Singers hold a karaoke microphone by this part, which also houses its battery; 200,000 are made a year, for children's and adults' hands, so it may be up to 34 mm thick and must offer at least 90 mm to hold. Counting from its lower end face, an end plug with a male M28 x 2 thread enters 6 mm there, and at the upper end a plastic spigot with the same thread enters 8 mm while the end face presses a cap against the drum; between them a battery carrier 25.7 mm across and 80 mm long, which stays still as this part is screwed on over it, must slide through. The worst load is 50 N sideways, 8.5 mm from the lower end, with the drum held, and sweat and daily rubbing must not spoil the surface.

The carrier needs a parallel bore of about 26 mm all the way through, and a 107 mm moulding would need draft. Extruded 6063-T6 tube, 30 mm outside and 26 mm inside, has that bore already. It is cut to 107 mm, turned and threaded at both ends, then anodised against sweat and wear.

The 2 mm wall follows from the thread. M28 cuts 1 mm into it and leaves 1 mm. Each thread is 8 mm long and runs out into a relief of 28.2 mm, 3.15 mm wide, so the tool has more than one pitch to stop in.

The upper relief is the weakest loaded section, with 0.9 mm of wall. The load acts 90.5 mm from it: 4,525 N·mm / 581 mm³ = 7.8 MPa, far below what the alloy stands.

Both ends are alike inside, so the threads take the same tools. Outer edges are broken by 0.3 mm for the hand, and three rings 0.15 mm deep are turned in the outside.

The model, in CadQuery:

```python
"""Handle."""

from math import radians, tan
import cadquery as cq

WALL = 2
PITCH, THREAD_DEPTH, CREST = 2, 1.1, 0.35
HANDLE_D, HANDLE_L = 30, 107
HANDLE_WALL = 2
HANDLE_THREAD, HANDLE_THREAD_L, RELIEF_D, RELIEF_W = 28, 8, 28.2, 3.15  # M28 x 2 at both ends
RINGS, RING_R, RING_DEPTH = (5.5, 9.5, 93), 0.5, 0.15
EDGE_BREAK = 0.3


def threaded(r, z0, z1, phase):
    """A threaded rod, whose crest passes the +x side at the height phase."""
    foot, root = CREST / 2 + THREAD_DEPTH * tan(radians(30)), r - THREAD_DEPTH
    start = z0 + (phase - z0) % PITCH
    rails = [
        cq.Wire.makeHelix(PITCH, PITCH / 4, x, center=cq.Vector(0, 0, start + z)).Edges()[0]
        for x, z in [(root, -foot), (r, -CREST / 2), (r, CREST / 2), (root, foot), (root, PITCH - foot)]
    ]
    quarter = [cq.Face.makeRuledSurface(a, b) for a, b in zip(rails, rails[1:])]
    skin = cq.Shell.makeShell([
        face.moved(cq.Location((0, 0, k * PITCH / 4), (0, 0, 1), 90 * k))
        for k in range(-12, 4 * int((z1 - z0) / PITCH + 2))
        for face in quarter
    ])
    blank = cq.Solid.makeCylinder(r + 1, z1 - z0, cq.Vector(0, 0, z0))
    return max(blank.split(skin).Solids(), key=lambda part: part.Volume())


tube = (
    cq.Workplane("XY")
    .circle(HANDLE_D / 2)
    .extrude(HANDLE_L)
    .edges("%CIRCLE")
    .chamfer(EDGE_BREAK)
    .faces(">Z")
    .workplane()
    .hole(HANDLE_D - 2 * HANDLE_WALL)
)

ends = [cq.Location(), cq.Location((0, 0, HANDLE_L), (1, 0, 0), 180)]
mouth = cq.Solid.makeCone(RELIEF_D / 2, RELIEF_D / 2 - WALL, WALL)
relief = cq.Solid.makeCylinder(RELIEF_D / 2, RELIEF_W, cq.Vector(0, 0, HANDLE_THREAD_L))
thread = threaded(HANDLE_THREAD / 2, -1, HANDLE_THREAD_L + 1, 0)
for tool in (mouth, relief, thread):
    for end in ends:
        tube = tube.cut(tool.moved(end))

rings = (
    cq.Workplane("XZ")
    .pushPoints([(HANDLE_D / 2 + RING_R - RING_DEPTH, z) for z in RINGS])
    .circle(RING_R)
    .revolve(360, (0, 0, 0), (0, 1, 0))
)

result = tube.cut(rings)
```
